A cast tunnel on the back of a robot surrounds its supply sockets, and needs an end piece on which the installer's sealed cable hood can sit. The tunnel's end face is 156 x 97 mm with 20 mm corners, and the hollow inside is 142 x 73 mm there. From the centre of the face, M4 threads, 9.5 mm deep, lie at (±41, +43) and (±48, -42.5) mm. A gasket between the two ends up 0.8 mm thick. Plugs must pass through an opening of at least 125 x 55 mm. The joint sees hose jets, and the piece may be knocked by cables and boots. One goes on each robot, 400 a year.

The hood needs a flat, true face and something to locate on, and the casting's milled end gives only the face. I mill the frame from 6061 plate, then tumble and anodise it. At this volume a block and one program cost less than a casting tool.

It is 159 x 100 mm, so it overhangs the tunnel by 1.5 mm all round and hides the scatter of the casting's edge. The body is 18 mm thick, stiff enough to press the gasket between screws up to 96 mm apart. On its outer face a rim of 150 x 72.5 mm stands 3 mm proud for the hood to locate on, inside the flat that it seals against. The opening is 132 x 58 mm, which passes the plugs.

The four M4 heads sink 5 mm into counterbores outside the raised rim, so nothing stands under the hood's edge. With M4 x 20 screws about 6 mm of thread holds in the casting. Five M5 threads, 8 mm deep, take the hood's screws in the flat outside the rim. One lies between the two upper M4 screws, and one near each corner, at (±62, +43) and (±62, -42.5) mm from the centre. With the middle one alone, nothing would press the hood's lower edge and ends on their seal, and jets would get in.

The part in CadQuery (millimetres):

```python
"""Connector frame. The centre of the tunnel's face is at x = 0, y = 221.5; z = 0 lies on the gasket, and the hood's side looks up."""

import cadquery as cq

PITCH = {5: 0.8}
CLEAR = {4: 4.5}
SUNK = {4: 8}  # counterbores for socket heads


def twins(*points):
    """Each point and its twin on the other side of the y axis."""
    return [(side * x, y) for x, y in points for side in (1, -1)]


def oblong(x0, x1, y0, y1, r, height):
    """A block on z = 0 with rounded upright edges."""
    return (
        cq.Workplane("XY")
        .box(x1 - x0, y1 - y0, height, centered=False)
        .edges("|Z")
        .fillet(r)
        .translate((x0, y0, 0))
    )


def pilot_depth(m, depth):
    """How deep a blind thread's core hole is drilled."""
    return round(depth + 2 * PITCH[m], 1)


TUNNEL = (-78, 78, 173, 270, 20)
FRAME_SCREWS = twins((41, 264.5), (48, 179))
PORT_H, PORT_LIP_H, PORT_SEAT = 18, 3, 13
PORT = tuple(v + by for v, by in zip(TUNNEL, (-1.5, 1.5, -1.5, 1.5, 1.5)))
PORT_LIP, PORT_MOUTH = (-75, 75, 185.5, 258, 13), (-66, 66, 193, 251, 6)
PORT_THREADS = [(0, 264.5)] + twins((62, 264.5), (62, 179))  # for the hood's screws

port = (
    oblong(*PORT, PORT_H)
    .union(oblong(*PORT_LIP, PORT_H + PORT_LIP_H))
    .cut(oblong(*PORT_MOUTH, PORT_H + PORT_LIP_H))
)

top = cq.Workplane("XY", origin=(0, 0, PORT_H))
port = (
    port.copyWorkplane(top)
    .pushPoints(FRAME_SCREWS)
    .cboreHole(CLEAR[4], SUNK[4], PORT_H - PORT_SEAT)
)
port = port.copyWorkplane(top).pushPoints(PORT_THREADS).hole(5, 8)
port = port.copyWorkplane(top).pushPoints(PORT_THREADS).hole(5 - PITCH[5], pilot_depth(5, 8))

result = port
```
